Outer half of a toy robot's right thigh. It closes against an inner half on the leg's vertical seam; measure outward from that seam, up from the floor, and ahead of or behind the line from hip to knee.

Hip, height 167: a fixed Ø5 pin ends 9.3 out, and the thigh swings ±10° on it. A second such pin, 12.5 behind, carries a link 6 thick that runs down inside the thigh.

Knee, height 120: a loose Ø4 pin reaches 20 out and must not escape. The boot's tongue turns on it by ±10°. It reaches 14 out, from 11 ahead to 16.6 behind.

A round cap, Ø24, covers the knee, seated 21.8 out. Its tubular spigot is Ø10.4 outside, Ø7.4 inside and 4 long.

A 90 N tug on the boot puts 45 N on this side's knee bearing. Leads share the inside. Glossy face; 100,000 a year.

The inside belongs to the tongue, the link and the leads, so this is a hollow ABS half shell, 2 mm thick, with its bearings hanging from the outer wall toward the seam. All of them point the way the mould opens.

At the hip a Ø8.4 tube with a Ø5.25 bore starts 0.3 mm from the seam and takes 9 mm of the pin. At the knee a Ø13.6 boss holds a blind bore that ends 20.3 out: the pin is trapped once the halves close. It bears on 5.7 mm, so 45 N gives 45/(5.7 × 4) = 2 MPa.

The cap's spigot enters a ring-shaped socket round that same bore, 4.5 mm deep, which leaves room for glue. The mouth for the tongue is 14.3 mm out, and longer than the tongue at both ends for the swing.

Two bosses take screws from the inner half, so none shows outside. The oval plate, raised by 1.3 mm, and the faceted pad in front are styling. Solid, the pad would be up to 3.9 mm thick with the wall behind it, nearly twice the 2 mm around it, and the plate 2 + 1.3 = 3.3 mm, so both would be likely to sink on the glossy face. Both are therefore cored from the seam, which leaves 2 mm behind their faces.

The part in FreeCAD (millimetres):

```python
"""Right thigh outer. X points to the back, Y up from the floor. It is drawn outward from the seam along +Z and mirrored at the end, so that in the result outward is -Z."""

import math
import FreeCAD as App
import Part
from FreeCAD import Vector

WALL = 2
DRAFT = 1.5
RIB_DRAFT = 0.6
ROOT, REACH = 0.5, 45  # a body starts this far below the parting and is trimmed there; ribs run this high and end in the wall
PILOT_D = 2.1
BOSS_D = 5.3
SPIGOT = 1.2
PILOT_DEPTH = 22
HIP_Z = 167
KNEE_Z = 120
THIGH = [(116.5, -18.5, 18.5, 19.3, 4), (120, -20.5, 20.5, 21, 4.5), (132, -21, 21, 21.5, 4.5), (147, -20.7, 20.7, 18.6, 4.5), (170, -19.5, 19.5, 13.3, 4.5), (178, -17, 17, 11, 4.5),
         (182.5, -11.5, 11.5, 9.7, 4.5), (184.5, -5, 5, 8.5, 4.5)]
THIGH_PAD = [(126.5, 7.2, 5.6, -22.7, -19.5), (156.5, 6.3, 4.7, -22.2, -19), (158.3, 6, 4.4, -20.6, -19)]  # height, half width at its root, at its ridge; ridge, root
THIGH_PAD_CORE = [(128.5, 5.2, 4.4, -20.7, -17), (155.7, 4.3, 3.5, -20.2, -17), (158.4, 4, 3.2, -17.8, -17)]  # the same for its core, which leaves the wall's 2 mm and opens into the thigh's room
THIGH_PLATE, THIGH_PLATE_RISE = (159, 12.5, 21.5), 1.3  # height of its middle, half axes
THIGH_SCREWS = [(-12, 171), (-3, 141)]
HIP_PIN = (5, 105)
KNEE_PIN = (4, 40)
HIP_SLEEVE = (8.4, 4.2)
TONGUE_SIDE, TONGUE_HALF = [(-11, 108), (16.5, 108), (16.6, 122.5), (13, 127), (-4, 128.5), (-11, 121)], 14
KNEE_CAP = (24, 15, 5)
CAP_SPIGOT, CAP_SOCKET, CAP_BOSS = (10.4, 7.4, 4), 4.5, 13.6  # outside, inside, length; its socket is deeper, for glue and gate
KNEE_CAP_SEAT = 21.8


def slope(angle):
    return math.tan(math.radians(angle))


def grown(points, by):
    """A polygon with its sides moved out."""
    ahead, out = [*points[1:], points[0]], []
    way = math.copysign(1, sum(p[0] * q[1] - q[0] * p[1] for p, q in zip(points, ahead)))
    normals = [Vector(q[1] - p[1], p[0] - q[0], 0).normalize() * way for p, q in zip(points, ahead)]
    for p, a, b in zip(points, [normals[-1], *normals], normals):
        shift = (a + b) * (by / (1 + a.dot(b)))
        out.append((p[0] + shift.x, p[1] + shift.y))
    return out


def polygon(points):
    return Part.makePolygon([Vector(*p) for p in points], True)


def prism(points, z0, z1, draft=0.0):
    """A polygon at z0, carried to z1; it grows on the way by the draft."""
    low, high = [(*p, z0) for p in points], [(*p, z1) for p in grown(points, abs(z1 - z0) * slope(draft))]
    sides = [[low[k - 1], low[k], high[k], high[k - 1]] for k in range(len(points))]
    return Part.Solid(Part.Shell([Part.Face(polygon(corners)) for corners in (low, high, *sides)]))


def slab(x0, x1, y0, y1, z0, z1, draft=0.0):
    return prism([(x0, y0), (x1, y0), (x1, y1), (x0, y1)], z0, z1, draft)


def post(x, y, d, z0, z1, draft):
    """A round of diameter d at z0, carried to z1; it grows on the way by the draft."""
    high = abs(z1 - z0)
    radii = [d / 2, d / 2 + high * slope(draft)]
    if z1 < z0:
        radii.reverse()
    base = Vector(x, y, min(z0, z1))
    # the seam faces the floor, where no round is trimmed to a sector
    return Part.makeCone(radii[0], radii[1], high, base).rotated(base, Vector(0, 0, 1), -127)


def spline(points, start, end):
    """A cubic curve through points at even parameters, with given derivatives at its ends."""
    poles = [points[0], points[0] + start * (1 / 3), *points[1:-1], points[-1] - end * (1 / 3), points[-1]]
    last = len(points) - 2
    for _ in range(40):
        for i in range(1, last + 1):
            before, after = 3 if i == 1 else 2, 3 if i == last else 2
            poles[i + 1] = (points[i] * 12 - poles[i] * before - poles[i + 2] * after) * (1 / (12 - before - after))
    curve = Part.BSplineCurve()
    curve.buildFromPolesMultsKnots(poles, [4] + [1] * last + [4], [float(k) for k in range(len(points))], False, 3)
    return curve.toShape()


def arch(y, x0, x1, height, n, widest, root, lean):
    """Half a section across Y, from x0 over its widest point to x1. n: 2 an ellipse, 5 nearly square."""
    fine = []
    for k in range(201):
        end, power = (x1, n[1]) if k < 100 else (x0, n[0])
        rise = abs(math.sin(k * math.pi / 200)) ** (2 / power) if 0 < k < 200 else 0
        reach = (abs(end - widest) - slope(DRAFT) * height * rise) * abs(math.cos(k * math.pi / 200)) ** (2 / power)
        z = rise * (height + root) - root
        fine.append(Vector(widest + math.copysign(reach, end - widest), y + lean * z, z))
    run = [0]
    for a, b in zip(fine, fine[1:]):
        run.append(run[-1] + (b - a).Length)
    points = [fine[0]]
    for k in range(1, 18):
        s = run[-1] * k / 18
        i = sum(r <= s for r in run) - 1
        points.append(fine[i] + (fine[i + 1] - fine[i]) * ((s - run[i]) / (run[i + 1] - run[i])))
    points.append(fine[-1])
    ways = [Vector(-slope(DRAFT), way * lean, way).normalize() * (run[-1] / 18) for way in (1, -1)]
    return Part.Wire([spline(points, *ways), Part.makeLine(points[-1], points[0])])


def even(rows, count=14):
    """Rows at even steps, on curves that pass through the given ones and never overshoot them."""
    steps = [math.hypot(b[0] - a[0], max(abs(v - u) for u, v in zip(a[1:4], b[1:4]))) for a, b in zip(rows, rows[1:])]
    rates = [[(v - u) / h for u, v in zip(a, b)] for a, b, h in zip(rows, rows[1:], steps)]
    slopes = [rates[0], *([2 * p * q / (p + q) if p * q > 0 else 0 for p, q in zip(a, b)] for a, b in zip(rates, rates[1:])), rates[-1]]
    for i in range(count):
        s, k = i * sum(steps) / (count - 1), 0
        while k < len(steps) - 1 and s > steps[k]:
            s, k = s - steps[k], k + 1
        t, h = s / steps[k], steps[k]
        yield [(1 + 2 * t) * (1 - t) ** 2 * a + t * (1 - t) ** 2 * h * p + t * t * (3 - 2 * t) * b + t * t * (t - 1) * h * q for a, b, p, q in zip(rows[k], rows[k + 1], slopes[k], slopes[k + 1])]


def body(rows, inset=0.0):
    """Half a body along Y through rows (y, x0, x1, height, fullness at x0, at x1, widest x); its end faces lean in for draft."""
    rows, moved = list(even(rows)), []
    for k, r in enumerate(rows):
        a, b = rows[max(k - 1, 0)], rows[min(k + 1, len(rows) - 1)]
        tilt = [math.atan2(b[i] - a[i], b[0] - a[0]) for i in (1, 2, 3)]
        along = inset * math.sin(tilt[2] / 2 + (tilt[1] - tilt[0]) / 4)
        across = [(inset - way * along * math.sin(t)) / math.cos(t) for t, way in zip(tilt, (-1, 1, 1))]
        moved.append([r[0] + along, r[1] + across[0], r[2] - across[1], r[3] - across[2], *r[4:]])
    for end, inner, way in ((0, 1, 1), (-1, -2, -1)):
        y = rows[end][0] + way * inset
        while (moved[inner][0] - y) * way < 0.5:
            del moved[end]
        share = (y - moved[end][0]) / (moved[inner][0] - moved[end][0])
        moved[end] = [u + (v - u) * share for u, v in zip(moved[end], moved[inner])]
    leans = [slope(1) * (1 - 2 * (r[0] - moved[0][0]) / (moved[-1][0] - moved[0][0])) for r in moved]
    return Part.makeLoft([arch(*r[:4], r[4:6], r[6], ROOT, k) for r, k in zip(moved, leans)], True, False, False, 8)


def plain(rows):
    """Rows for body() from (y, x0, x1, height, fullness)."""
    return [(*r[:4], r[4], r[4], (r[1] + r[2]) / 2) for r in rows]


def facets(rows):
    """A faceted boss across a leg's seam, from rows (y, half width at its root, at its ridge, x of the ridge, x of the root); its end faces lean in for draft."""
    wires = []
    for k, (y, wide, narrow, ridge, root) in enumerate(rows):
        way = (k == 0) - (k == len(rows) - 1)
        corners = [(root, -1), (root - 0.03 * wide, wide), (ridge + 0.05 * narrow, narrow), (ridge, -1)]
        wires.append(polygon([(x, y + way * z * slope(DRAFT), z) for x, z in corners]))
    return Part.makeLoft(wires, True, True)


def above():
    return Part.makeBox(400, 500, 100, Vector(-200, -100, 0))


def one(shape):
    """The solid that a boolean leaves."""
    return max(shape.Solids, key=lambda s: s.Volume)


def tube(x, y, d, bore, z0, deep=REACH):
    """A hollow post that hangs from the inside of a shell down to z0."""
    return post(x, y, d, z0, REACH, RIB_DRAFT).cut(post(x, y, bore, z0 - 0.01, min(z0 + deep, REACH + 1), -RIB_DRAFT))


def band(y0, y1, draft=-0.8):
    """The room between two faces square to Y, which lean together as they rise."""
    return slab(-60, 60, y0, y1, -1, 32, draft)


def level(skin, x, y):
    """How high a skin stands over a point of the parting."""
    inside = skin.common(Part.makeLine(Vector(x, y, 0), Vector(x, y, REACH)))
    return max((v.Z for v in inside.Vertexes), default=0)


def stroke_edge(points):
    curve = Part.BSplineCurve()
    curve.interpolate(Points=[Vector(*p) for p in points], Parameters=[float(k) for k in range(len(points))])
    return curve.toShape()


def panel(skin, lifted, strokes, bevel):
    """A raised panel with a bevelled edge: the part of the lifted skin inside an outline of strokes."""
    points = [p for stroke in strokes for p in stroke[:-1]]
    starts = [0]
    for stroke in strokes:
        starts.append(starts[-1] + len(stroke) - 1)
    foot = [(*p, level(skin, *p) - 0.2) for p in grown(points, bevel)]
    crest = [(*p, level(lifted, *p) + 0.2) for p in points]
    rings = [[(x, y, 1) for x, y, _ in foot], foot, crest, [(x, y, REACH) for x, y, _ in crest]]
    wires = [Part.Wire([stroke_edge([*ring, ring[0]][a:b + 1]) for a, b in zip(starts, starts[1:])]) for ring in rings]
    return one(lifted.common(Part.makeLoft(wires, True, True)))


def bosses(places, z0=-1.0, d=BOSS_D, deep=PILOT_DEPTH):
    """Bosses for tapping screws."""
    return [tube(x, y, d, PILOT_D, z0, deep) for x, y in places]


def spigots(places):
    """The ends of the bosses, which stand out of the parting and set the two halves to each other."""
    ends = []
    for x, y in places:
        tip = Part.makeCone(BOSS_D / 2 - 0.45, BOSS_D / 2 - 0.15, 0.3, Vector(x, y, -SPIGOT))
        stem = Part.makeCylinder(BOSS_D / 2 - 0.15, SPIGOT - 0.3, Vector(x, y, 0.3 - SPIGOT))
        bore = Part.makeCylinder(PILOT_D / 2 + 0.1, SPIGOT + 2, Vector(x, y, -SPIGOT - 1))
        ends.append(one(tip.fuse(stem).cut(bore)))
    return ends


def thigh_skin(inset):
    return body(plain(THIGH), inset)


def plate_outline():
    y, wide, high = THIGH_PLATE
    angles = [math.radians(22.5 * k) for k in range(17)]
    return [(wide * math.cos(a), y + high * math.sin(a)) for a in angles]


def thigh_plate():
    oval = plate_outline()
    return panel(thigh_skin(0), thigh_skin(-THIGH_PLATE_RISE), [oval[:9], oval[8:]], 1)


def plate_core():
    """Behind the plate the room rises as far as the plate does, so that the wall stays as thin as elsewhere."""
    room = thigh_skin(WALL).translated(Vector(0, 0, THIGH_PLATE_RISE))
    return one(room.common(prism(grown(plate_outline()[:-1], -1), 3, REACH, -DRAFT)))


def knee_boss(draft):
    return post(0, KNEE_Z, CAP_BOSS + 0.1 * draft, TONGUE_HALF + 0.3, KNEE_CAP_SEAT, draft)


def cap_socket(y, seat):
    return post(0, y, CAP_SPIGOT[0] + 0.02, seat - CAP_SOCKET, REACH, RIB_DRAFT)


def knee_socket():
    """A ring round the closed end of the knee pin's bore."""
    return one(cap_socket(KNEE_Z, KNEE_CAP_SEAT).cut(post(0, KNEE_Z, CAP_SPIGOT[1] - 0.02, KNEE_CAP_SEAT - CAP_SOCKET, KNEE_CAP_SEAT, -RIB_DRAFT)))


def thigh_notches():
    """The mouth for the boot's tongue, and the blind bore that keeps the knee's pin in."""
    front, back = TONGUE_SIDE[0][0] - 2.5, TONGUE_SIDE[2][0] + 1.1
    return [slab(front, back, KNEE_Z - 10, KNEE_Z + 1, -1, TONGUE_HALF + 0.3, -1), post(0, KNEE_Z, KNEE_PIN[0] + 0.2, TONGUE_HALF, KNEE_PIN[1] / 2 + 0.3, -RIB_DRAFT)]


def thigh_shell(inside):
    rim = post(0, KNEE_Z, KNEE_CAP[0], KNEE_CAP_SEAT, KNEE_CAP_SEAT - 3, 2).cut(post(0, KNEE_Z, KNEE_CAP[0] - 3, KNEE_CAP_SEAT, KNEE_CAP_SEAT - 3, -2))  # the cap's rim lies on it
    rim = one(rim.common(band(KNEE_Z - 1.5, KNEE_Z + 20)))
    shell = thigh_skin(0).multiFuse([facets(THIGH_PAD), knee_boss(-1), rim, thigh_plate()]).removeSplitter()
    shell = shell.common(above())
    room = one(thigh_skin(WALL).multiFuse([facets(THIGH_PAD_CORE), plate_core()]))
    for solid in [knee_boss(1), *inside]:
        room = room.cut(solid)
    shell = shell.cut(room)
    for solid in [*thigh_notches(), knee_socket()]:
        shell = shell.cut(solid)
    return shell.removeSplitter()


def make_left_thigh_outer():
    shell = thigh_shell([*bosses(THIGH_SCREWS), tube(0, HIP_Z, HIP_SLEEVE[0], HIP_PIN[0] + 0.25, 0.3)])
    return shell.multiFuse(spigots(THIGH_SCREWS)).removeSplitter()


result = make_left_thigh_outer().mirror(Vector(0, 0, 0), Vector(0, 0, 1))
Part.show(result)
```
